We need the beam that carries one end of a flatbed carrier's load deck. It spans 703.9 mm between the inner faces of two steel side plates.

Measure from mid-span, at the deck's underside:
- The deck comes down on it with an M6 screw 241 mm to each side.
- Lengthwise stiffeners meet its inner face with pegs of 1.9 × 5 mm, 153 and 183 mm to each side and 13 mm down.
- Harness clips for 6.4 mm holes hang under it, 215 mm to each side.

There is room for 30 mm fore and aft and 50 mm down. The axle plates reach up to 35 mm below the deck, and will be notched to suit.

Worst load: 3,800 N, spread over the middle 600 mm. One face sees rain. 600 a year.

The load gives 1,900 × (352 − 150) = 384,000 N mm at mid-span. A rectangular tube of 25.4 × 38.1 × 3 mm has a section modulus of about 3,110 mm³, so it sees 123 MPa. S355 leaves a factor of nearly three, and welds to the side plates.

Tube comes with both flanges and both webs in place, so the part is only sawn square to 703.9 mm and drilled in a jig. Each hole goes through one wall. The two on top are 9 mm and countersunk, for M6 rivet nuts that lie flush under the deck. The two 6.4 mm clip holes are in the lower wall.

The four peg holes are 5.5 mm round: a peg measures 5.35 mm across its corners, so it drops in and locates the stiffener for welding. They lie 6 mm above the tube's mid-height, where bending stress is low.

CAD program (build123d, mm):

```python
"""Cross member. The origin is the tube's centre at mid-span, 19.05 mm below the deck's underside; z points up, and +y to the inner face."""

from build123d import *

THIN = 1.9
THICK = 3.04
RIVET_NUT_HOLE = 9
RIVET_NUT_HEAD = 12
SIDES = (1, -1)
BODY_W = 710
OUT_X = BODY_W / 2
IN_X = OUT_X - THICK
MEMBER_W = 25.4
MEMBER_H = 38.1
MEMBER_WALL = 3
STIFFENER_W = 32
STIFFENER_X = 168
PEG_HOLE = 5.5
PEG_DROP = 13
PEGS = [s * STIFFENER_X + t * (STIFFENER_W - THIN) / 2 for s in SIDES for t in SIDES]
DECK_SCREW_X = 241
CLIP_HOLE = 6.4
CLIP_X = 215
FLIP = Rot(180, 0, 0)
height = MEMBER_H
nuts = (-DECK_SCREW_X, DECK_SCREW_X)
clips = (-CLIP_X, CLIP_X)
pegged = (1,)

with BuildPart() as member:
    with BuildSketch(Plane.YZ):
        RectangleRounded(MEMBER_W, height, MEMBER_WALL + 1)
        RectangleRounded(MEMBER_W - 2 * MEMBER_WALL, height - 2 * MEMBER_WALL, 1, mode=Mode.SUBTRACT)
    extrude(amount=IN_X, both=True)
    with Locations(*[(x, 0, height / 2) for x in nuts]):
        CounterSinkHole(RIVET_NUT_HOLE / 2, RIVET_NUT_HEAD / 2, MEMBER_WALL + 1, counter_sink_angle=90)
    for x in clips:
        with Locations(Pos(x, 0, -height / 2) * FLIP):
            Hole(CLIP_HOLE / 2, MEMBER_WALL + 1)
    for side in pegged:
        with Locations(*[Pos(x, side * MEMBER_W / 2, height / 2 - PEG_DROP) * Rot(-side * 90, 0, 0) for x in PEGS]):
            Hole(PEG_HOLE / 2, MEMBER_WALL + 1)

result = member.part
```
